Two links carry a servo's turn to the two jaws of a small robot claw, and the same link must serve both. Each end turns on a bush with a neck of 3.44 mm diameter and 1.2 mm length; the centres are 16.2 mm apart.

Put the datum at the crank end, with x toward the jaw end. The servo horn's hub, 6.8 mm in diameter, stands up through the link's plane. Its centre stays 7.5 mm from the datum and moves between 52° and 117° from x as the claw opens; the link must never touch it. If one jaw jams, the stalled servo puts 34 N through its link. Slack here shows at the jaw tips. We build 600 a year, for dry indoor use.

A straight link 5.4 mm wide would run 0.2 mm into the hub with the claw closed: the hub's near side comes to 7.5 x sin 52° - 3.4 = 2.5 mm from the centre line, and the link's edge is at 2.7 mm. So the link bows away by 3.2 mm. The nearest point is then the crank eye, whose 3.0 mm radius leaves 7.5 - 3.4 - 3.0 = 1.1 mm everywhere. The jaw eye has more room and gets 3.4 mm.

The bow adds bending. At 34 N the middle sees 34 x 3.2 / 4.9 = 22 MPa, plus 6 MPa of direct stress, which 6061-T6 carries easily.

I laser-cut it from 1 mm sheet, so it floats by 0.2 mm on the 1.2 mm necks and can't be pinched. Both holes are then reamed to 3.5 mm for 0.06 mm of play.

The model, in OpenSCAD:

```openscad
// Claw link.

$fn = 96;

SHEET = 1.0;
LINK = 16.2;
LINK_W = 5.4;
LINK_BOW = 3.2;
LINK_EYE_R = 3.4;
CRANK_EYE_R = 3.0;
BUSH_SEAT = 3.5;

eps = 0.01;

function arc(r, from, to, steps = 64) =
    [for (i = [0 : steps]) let (a = from + (to - from) * i / steps) r * [cos(a), sin(a)]];

// Through holes in the sheet.
module holes(diameter, points) {
    for (p = points)
        translate(p)
            cylinder(d = diameter, h = SHEET + 2 * eps, center = true);
}

// Band along the arc from the origin to (LINK, 0), sagging by LINK_BOW; the eyes cover its ends.
module bow() {
    r = (pow(LINK / 2, 2) + pow(LINK_BOW, 2)) / (2 * LINK_BOW);
    half = atan2(LINK / 2, r - LINK_BOW);
    translate([LINK / 2, r - LINK_BOW])
        polygon(concat(
            arc(r + LINK_W / 2, 270 - half, 270 + half),
            arc(r - LINK_W / 2, 270 + half, 270 - half)
        ));
}

// Bowed round the horn's hub, from the crank bush at the origin to the jaw's bush.
module claw_link() {
    difference() {
        linear_extrude(height = SHEET, center = true)
            union() {
                bow();
                circle(CRANK_EYE_R);
                translate([LINK, 0])
                    circle(LINK_EYE_R);
            }
        holes(BUSH_SEAT, [[0, 0, 0], [LINK, 0, 0]]);
    }
}

claw_link();
```
